When a robot's column is driven past its range, a lug on the turning part runs against a fixed iron rib, and something softer has to sit between them. The lug has a flat seat on each side, about 28 mm wide and 33 mm high, with an M5 thread at 122 mm from the column's axis.

The rib meets the part flat, over a height of about 30 mm centred on that thread. The drive's peak torque is 930 N m. The part must be able to give by at least 8 mm before the rib reaches metal, and a dealer should be able to replace it on site. Two per robot make 600 a year; they may meet oil mist.

The push is 930 / 0.122 = 7.6 kN. A block as wide as the lug and as high as the rib's face, 28 × 30 mm, takes this at about 10 MPa, which suits a hard polyurethane that also stands oil. It is a plain block, so it is milled from plate and needs no mould.

One M5 button-head screw through the middle holds it, and its head must never be the first thing the rib meets. The block is 16 mm thick with a 10 mm counterbore, 13 mm deep, which leaves a 3 mm floor under the head. A head 2.75 mm high then lies about 10 mm below the face, more than the 8 mm asked. This pad is meant for drive torque and a slow overrun, not for a crash at full speed.

The model, in CadQuery:

```python
"""J1 stop pad."""

import cadquery as cq

J1_PAD, PAD_FLOOR = (28, 30, 16), 3  # the floor lies under the screw's head
size = J1_PAD

result = (
    cq.Workplane("XY")
    .box(*size, centered=(True, True, False))
    .faces(">Z")
    .workplane()
    .cboreHole(5.5, 10, size[2] - PAD_FLOOR)
)
```
